An arm joint needs a vane that tells an optical switch when the arm has left its range.

The vane rides on the joint's shaft, 14.98 mm in diameter, with a flat 6 mm from the axis. The flat faces straight up when the arm hangs plumb. It ends in a step, and a clutch hub closes the space 2 mm before that step.

The switch is fixed straight above the axis. Its slot is 5 mm wide and centred on that 2 mm space. The beam crosses at radius 27; the fork's tips reach in to radius 25, and its back is at radius 38.

The arm travels from 25° behind plumb to 115° ahead. The beam must stay blocked over that range and open before the hard stops, 4.6° past each end. The same piece has to suit left and right arms. Loads are negligible, the air is dry, and 40 are needed a year.

A flat sector does the whole job, so the vane is laser-cut from 2 mm S235, tumbled and zinc plated. That thickness fills the space between hub and step, and leaves 1.5 mm on each side in the switch's slot.

The sector's radius is 31 mm: 4 mm beyond the beam, and 7 mm short of the fork's back. It spans 143°, which is the arm's 140° plus 1.5° at each end. The switch therefore opens about 3° before the hard stop. Away from the sector the vane shrinks to a hub of 13 mm radius, well inside the fork's tips.

The hole is D-shaped, 0.1 mm clear of the shaft and its flat, so that the vane slides on. Left loose, the vane could turn up to 2.8° either way on the shaft, and the switch could then open about 1.3° inside the arm's range. So the vane is pressed flat against flat, with no gap between them, and bonded there with a drop of epoxy before the hub closes the space. Then the flat sets the vane's angle, and the 1.5° at each end holds. The sector is lopsided about the flat, because the arm swings further forward than back. Turned over, the same piece serves the opposite arm.

The model, in CadQuery:

```python
"""Limit vane. Fills the limit switch's slot over the arm's range, and leaves it just past each end.
Drawn flat about the shaft's axis: with the arm plumb, +Y is up and +X is ahead.
On assembly, press its flat against the shaft's, with no gap, and bond it there with a drop of epoxy."""

import math
import cadquery as cq

SHOULDER_RANGE = (-25, 115)
SPINDLE_D = 15
SPINDLE_FLAT = 6
VANE_T, VANE_R, VANE_HUB_R, VANE_BEYOND = 2, 31, 13, 1.5  # the limit switch trips so many degrees past the range


def ray(turn, length):
    """The point at this length from the axis, in the direction turned from +X toward +Y."""
    t = math.radians(turn)
    return (length * math.cos(t), length * math.sin(t))


turns = (SHOULDER_RANGE[0] - VANE_BEYOND, sum(SHOULDER_RANGE) / 2, SHOULDER_RANGE[1] + VANE_BEYOND)
start, middle, end = (ray(90 - t, VANE_R) for t in reversed(turns))

bore_r = SPINDLE_D / 2 + 0.1
flat_y = SPINDLE_FLAT + 0.1
flat_x = math.sqrt(bore_r**2 - flat_y**2)

vane = cq.Workplane("XY").lineTo(*start).threePointArc(middle, end).close().extrude(VANE_T)
hub = cq.Workplane("XY").circle(VANE_HUB_R).extrude(VANE_T)
bore = (
    cq.Workplane("XY")
    .moveTo(-flat_x, flat_y)
    .threePointArc((0, -bore_r), (flat_x, flat_y))
    .close()
    .extrude(VANE_T)
)

result = vane.union(hub).cut(bore)
```
